- Turns a vehicle's left steering knuckle when a linear actuator pushes across the vehicle.
- Datum: the kingpin's axis, and the top of the knuckle block.
- The block is S355, 60 mm wide; its rear face is 30 mm behind the axis.
- The actuator's 10 mm pin stands upright, 100 mm behind the axis. The slot in the actuator's eye is 6.4 mm wide, centred 12 mm below the block's top.
- The slot is 34 mm deep from the pin toward the rod, and the eye is 28 mm across.
- Peak force 7.5 kN either way; the knuckle turns 35° one way and 31° the other.
- Exposed to mud and spray.
- One per vehicle, 200 a year.

The eye's slot sets the thickness: a 6 mm plate leaves 0.2 mm on each side. The force acts in the plane of the plate, so width provides the strength.

From pin to block the arm is 70 mm, and 7.5 kN gives 525 N·m at the root. I make the root 52 mm wide, which leaves 4 mm of the block's face at each side for the weld. The modulus is 6 × 52² / 6 = 2,704 mm³ and the stress 194 MPa, so S355 is the right grade.

The sides taper straight to a round tip of 13 mm radius, in step with the falling moment. That tip turns freely in the 34 mm slot. The pin hole is 10.2 mm, and pressure on it reaches 7,500 / (10 × 6) = 125 MPa. Laser cutting gives outline and hole in one step.

CAD program (CadQuery, mm):

```python
"""Actuator lever. x runs rearward from the kingpin's axis; z = 0 is the plate's underside, 15 mm below the top of the knuckle block."""

import math
import cadquery as cq

SIDES = (-1, 1)  # clockwise, anticlockwise
KNUCKLE = 60
LEVER = 100
LEVER_T = 6
PIN_D = 10


def lever_outline(root, tip, radius):
    """A lever from two corners to a round tip."""
    points = []
    for corner, way in zip(root, SIDES):
        dx, dy = corner[0] - tip[0], corner[1] - tip[1]
        angle = math.atan2(dy, dx) + way * math.acos(radius / math.hypot(dx, dy))
        points.append((tip[0] + radius * math.cos(angle), tip[1] + radius * math.sin(angle)))
    return (
        cq.Workplane("XY")
        .moveTo(*points[0])
        .lineTo(*root[0])
        .lineTo(*root[1])
        .lineTo(*points[1])
        .threePointArc((tip[0] + radius, tip[1]), points[0])
        .close()
    )


lever = (
    lever_outline([(KNUCKLE / 2, 26), (KNUCKLE / 2, -26)], (LEVER, 0), 13)
    .extrude(LEVER_T)
    .faces(">Z")
    .workplane(origin=(LEVER, 0, LEVER_T))
    .hole(PIN_D + 0.2)
)

result = lever
```
